Turntable deck of a scanning mast, 50 a year. Datum: the pan axis at the deck's underside; x right, y forward, z up.
- It runs on twenty 4 mm balls on a 14.3 mm radius, centres at z = -1.1. A ring below is held by M3 screws on a 29 mm radius at 0 and ±131 degrees.
- Pan servo: shaft down at x = -45, ears resting at z = 9.5, case from x = -55 to -14.5, 20 wide. Its gear, 28 mm in radius, turns below z = -3 and needs a guard above.
- Tilt servo: stands upright, x = 1 to 36; its case reaches down to z = 13.5 and its ear, at x = 28 to 30, to 6.5.
- Two uprights stand at z = 15, with M3 at x = ±36.3, y = ±23.
- An inertial module (16 x 21) and a spirit level (15 x 6) ride level with it.
- Five leads come down an 11 mm hole on the axis, and need tying.

A knock: 50 N sideways at z = 15.

The deck has wells from above and a ball race and hollows below, so no face is free to lie on a printer's bed. It is sintered in PA12 with the race level.

The body is 15 mm thick. Between the bearing and the edges it is hollowed from below to a 3 mm top. The middle stays solid round the race, where the knock arrives: 50 N x 16 mm over the 28.6 mm ball circle is 28 N.

The groove has a radius of 2.15 mm for balls of 2.0, so it forgives small errors in the race's radius.

The pan servo drops into a well, with pilot holes for the ear nearest the axis. A 3 mm disc of 29 mm radius guards its gear. A shallow pocket and a slot take the tilt servo's foot.

The module has a pocket 7 mm deep, and the level a round seat of 6. From the 11 mm hole a channel leads forward to a tunnel for a cable tie.

CAD program (FreeCAD, mm):

```python
"""Platform."""

import math
import FreeCAD as App
import Part
from FreeCAD import Vector

PLAY = 0.2  # a side, where printed pieces are pushed together
GAP = 0.3  # between faces that turn past each other
LEAD = 0.5  # lead-in chamfer
CLEAR = {2: 2.4, 2.5: 2.9, 3: 3.4, 4: 4.5, 6: 6.6}  # clearance holes
PILOT = {2.2: 1.8, 2.9: 2.4, 3.5: 2.9}  # pilot holes for thread-forming screws
HEAD_D = {2: 3.8, 2.5: 4.5, 3: 5.5, 4: 7, 5: 8.5, 6: 10}  # ISO 4762 heads
NUT = {2: (4, 1.6), 2.5: (5, 2), 3: (5.5, 2.4), 4: (7, 3.2), 6: (10, 5.2)}  # ISO 4032: across flats, height
NUT_PLAY = {2: 0.05, 3: PLAY, 4: PLAY, 6: PLAY}  # across a trap's flats; an M2 nut has little corner to be held by
BALL_D = 4
TIE_WAY = (3.5, 1.8)
TIE_GRIP = 3  # half the width of what the loom tie holds
SERVO_NEAR, SERVO_FAR, SERVO_W = 10, 30.5, 20  # the case's ends from the output, and its width
SERVO_DOWN = 27
SERVO_UP = 8.5
COVER_FAR = 20
EAR_RIB = (4.5, 1.7, 0.8)  # on top of each ear: length, width, height
EAR_L = 7
EAR_W = 18.5
EAR_T = 2.5
EAR_FAR = 35
EAR_ROW = 5
FINE, HALF_TEETH, AXIS_TEETH = 1, 54, 36
SCAN_CENTRES = FINE * (HALF_TEETH + AXIS_TEETH) / 2
MAST_Y = 110
WEB = 3
LIMB = 12
STAGE_HALF = 30  # outer faces of the brackets and the head fork
SIDE_X = STAGE_HALF + GAP  # inner faces of the side bars and the uprights
CORNER_X = SIDE_X + LIMB / 2
PLATFORM_Z, PLATFORM_T = 196, 15
PLATFORM_OUTLINE = ((48, 25), (45, 28), (27, 37), (-27.3, 37), (-27.3, 28), (-45.5, 28), (-59, 14.5))  # along y
RECESS_XS, GUARD_R = (-27.3, 9.8), 29
KEEPER_D = 46
KEEPER_LUG_R = 29
KEEPER_LUGS = (0, 131, -131)
LUG_D = 12
RACE_R = 14.3
RACE_GAP = 2.2
GROOVE_R, BALL_PLAY = 2.15, 0.02  # open grooves forgive a tenth in the races' radii
THROAT_D = 11
WAY_FLOOR, WAY_TIE_Y, WAY_YS = 6.3, 9.8, (13, 19.5)  # the cable way in the platform, its tie, and the mouth that gathers the leads
HUB_TOP = PLATFORM_Z - RACE_GAP
RACE_Z = HUB_TOP + RACE_GAP / 2
PAN_EARS = 208
SENSE_X = 20
SENSE_Y = 23.5
SENSE_FLOOR = 8
IMU_W = 16
IMU_L = 21
IMU_HOLES = (5, 7.5)
LEVEL_D, LEVEL_H = 15, 6  # spirit level
TILT_Z = 285
TILT_EARS = SIDE_X - EAR_T
YOKE_SCREW_Y = 23
YOKE_SEAT = 5
SIDES = (1, -1)  # right, left
CENTRE = [(0, 0)]


def polar(r, degrees):
    return r * math.cos(math.radians(degrees)), r * math.sin(math.radians(degrees))


def both(half):
    return -half, half


def corners(u, v):
    return [(a * u, b * v) for a in SIDES for b in SIDES]


def block(xs, ys, zs):
    return Part.makeBox(abs(xs[1] - xs[0]), abs(ys[1] - ys[0]), abs(zs[1] - zs[0]), Vector(min(xs), min(ys), min(zs)))


def hole(spots, d, span, lead=0):
    """A hole from its mouth to its floor, with a lead-in chamfer at the mouth."""
    tools = [Part.makeCylinder(d / 2, abs(span[1] - span[0]), Vector(x, y, min(span))) for x, y in spots]
    if lead:
        way = Vector(0, 0, math.copysign(1, span[1] - span[0]))
        tools += [Part.makeCone(d / 2 + lead, d / 2, lead, Vector(x, y, span[0]), way) for x, y in spots]
    return tools


def prism(points, way):
    return Part.Face(Part.makePolygon([*points, points[0]])).extrude(way)


def nut_trap(spots, size, span):
    radius = (NUT[size][0] + NUT_PLAY[size]) / 2 / math.cos(math.radians(30))
    section = [Vector(*polar(radius, 60 * i), min(span)) for i in range(6)]
    trap = prism(section, Vector(0, 0, abs(span[1] - span[0])))
    return [trap.translated(Vector(x, y, 0)) for x, y in spots]


def rectangle(us, vs):
    return Part.makePlane(us[1] - us[0], vs[1] - vs[0], Vector(us[0], vs[0], 0))


def circle(d, x=0):
    return Part.Face(Part.Wire(Part.makeCircle(d / 2, Vector(x, 0, 0))))


def tie_eye(radius, place):
    """A tunnel that leads a cable tie round a half-round bar. The leads lie on the bar, along the place's x; its z points out of the wall."""
    width, height = TIE_WAY
    start, way = Vector(-width / 2, 0, 0), Vector(1, 0, 0)
    tunnel = Part.makeCylinder(radius + height, width, start, way).cut(Part.makeCylinder(radius, width, start, way))
    return tunnel.transformed(place.toMatrix())


def ear_ribs(room):
    """The grooves that take the ribs on a servo's ears, with room round them, in the servo's own frame."""
    length, width, height = EAR_RIB
    return block((-SERVO_FAR - length - room, SERVO_NEAR + length + room), both(width / 2 + room), (EAR_T, EAR_T + height + room))


def seat(at, way, x_way):
    z, x = Vector(*way), Vector(*x_way)
    return App.Placement(Vector(*at), App.Rotation(x, z.cross(x), z, "ZXY"))


KEEPER_SPOTS = [polar(KEEPER_LUG_R, a) for a in KEEPER_LUGS]
YOKE_SPOTS = corners(CORNER_X, YOKE_SCREW_Y)
IMU_SPOTS = [(IMU_HOLES[0], s * IMU_HOLES[1]) for s in SIDES]
KEEPER_NUT_Z = PLATFORM_Z + 3
WAY_EYE = seat((0, WAY_TIE_Y, WAY_FLOOR), (0, 0, 1), (0, 1, 0))
PAN_SERVO = seat((-SCAN_CENTRES, MAST_Y, PAN_EARS), (0, 0, -1), (-1, 0, 0))
TILT_SERVO = seat((TILT_EARS, MAST_Y, TILT_Z - SCAN_CENTRES), (1, 0, 0), (0, 0, 1))

ears, tilt = PAN_EARS - EAR_T - PLATFORM_Z, TILT_Z - SCAN_CENTRES - PLATFORM_Z
wide = both(SERVO_W / 2 + PLAY)

half = [Vector(x, y, 0) for x, y in PLATFORM_OUTLINE]
platform = prism([*half, *[Vector(p.x, -p.y, 0) for p in half[::-1]]], Vector(0, 0, PLATFORM_T))

# hollow under the top plate, round the bearing and the screw bosses
recess = rectangle(RECESS_XS, both(40)).cut(rectangle(RECESS_XS, both(13))).cut(circle(KEEPER_D))
for angle in KEEPER_LUGS[1:]:  # each boss's circle starts where it touches the bearing's
    recess = recess.cut(circle(LUG_D, -KEEPER_LUG_R).rotated(Vector(0, 0, 0), Vector(0, 0, 1), angle + 180))
recess = recess.extrude(Vector(0, 0, PLATFORM_T - WEB))

# guard over the half gear
guard = Part.makeCylinder(GUARD_R, WEB).cut(block((8, GUARD_R + 1), both(GUARD_R), (0, WEB)))
platform = platform.fuse(guard.translated(Vector(-SCAN_CENTRES, 0, 0))).removeSplitter()

# the pan servo's well
well = [
    block((-SERVO_NEAR - PLAY, COVER_FAR + GAP), wide, (0, PLATFORM_T)),
    block((0, SERVO_FAR + PLAY), wide, (ears + EAR_T - SERVO_UP - GAP, PLATFORM_T)),
    block((-SERVO_NEAR - EAR_L, SERVO_FAR + EAR_L + 1.2), wide, (ears, PLATFORM_T)),
    *hole([(EAR_FAR, s * EAR_ROW) for s in SIDES], PILOT[3.5], (ears, ears - 7.6), 0.3),
]
cuts = [tool.translated(Vector(-SCAN_CENTRES, 0, 0)) for tool in well]

# the tilt servo's far end and ear stand in the top
stand = [
    block((-SERVO_DOWN - PLAY, SERVO_UP + PLAY), wide, (tilt - SERVO_FAR - PLAY, PLATFORM_T)),
    block((-PLAY / 2, EAR_T + PLAY / 2), both(EAR_W / 2 + PLAY), (tilt - SERVO_FAR - EAR_L - PLAY, PLATFORM_T)),
]
cuts += [tool.translated(Vector(TILT_EARS, 0, 0)) for tool in stand]
for place in (PAN_SERVO, TILT_SERVO):
    cuts.append(ear_ribs(PLAY).transformed(place.toMatrix()).translated(Vector(0, -MAST_Y, -PLATFORM_Z)))

cuts += hole(CENTRE, THROAT_D, (0, PLATFORM_T), LEAD)

# cable way, with its floor broken toward the throat
section = [(0, 0), (THROAT_D / 2 + 1.5, WAY_FLOOR), (WAY_YS[0], WAY_FLOOR), (WAY_YS[0], PLATFORM_T), (0, PLATFORM_T)]
cuts.append(prism([Vector(-THROAT_D / 2, y, z) for y, z in section], Vector(THROAT_D, 0, 0)))

# its mouth slopes down from both sides
low, high = WEB + LEAD, WEB + LEAD + 1.2 * (PLATFORM_T - WAY_FLOOR)
section = [(low, WAY_FLOOR), (high, PLATFORM_T), (-high, PLATFORM_T), (-low, WAY_FLOOR)]
cuts.append(prism([Vector(x, WAY_YS[0], z) for x, z in section], Vector(0, WAY_YS[1] - WAY_YS[0], 0)))
cuts.append(tie_eye(TIE_GRIP, WAY_EYE))

# the groove over a row of balls
cuts.append(Part.makeTorus(RACE_R, GROOVE_R, Vector(0, 0, RACE_Z - PLATFORM_Z - (GROOVE_R - BALL_D / 2 - BALL_PLAY))))

cuts += hole(KEEPER_SPOTS + YOKE_SPOTS, CLEAR[3], (0, PLATFORM_T))
cuts += nut_trap(KEEPER_SPOTS, 3, (PLATFORM_T, KEEPER_NUT_Z - PLATFORM_Z))
cuts += hole(YOKE_SPOTS, HEAD_D[3] + 0.5, (0, YOKE_SEAT))

sense = [
    block(both(IMU_W / 2 + PLAY), both(IMU_L / 2 + PLAY), (SENSE_FLOOR, PLATFORM_T)),
    *hole(IMU_SPOTS, PILOT[2.9], (SENSE_FLOOR, 1.4)),
]
cuts += [tool.translated(Vector(SENSE_X, SENSE_Y, 0)) for tool in sense]
cuts += hole([(SENSE_X, -SENSE_Y)], LEVEL_D + PLAY, (PLATFORM_T, PLATFORM_T - LEVEL_H), 0.3)

for tool in cuts:
    platform = platform.cut(tool)

result = platform.removeSplitter().cut(recess)
Part.show(result)
```
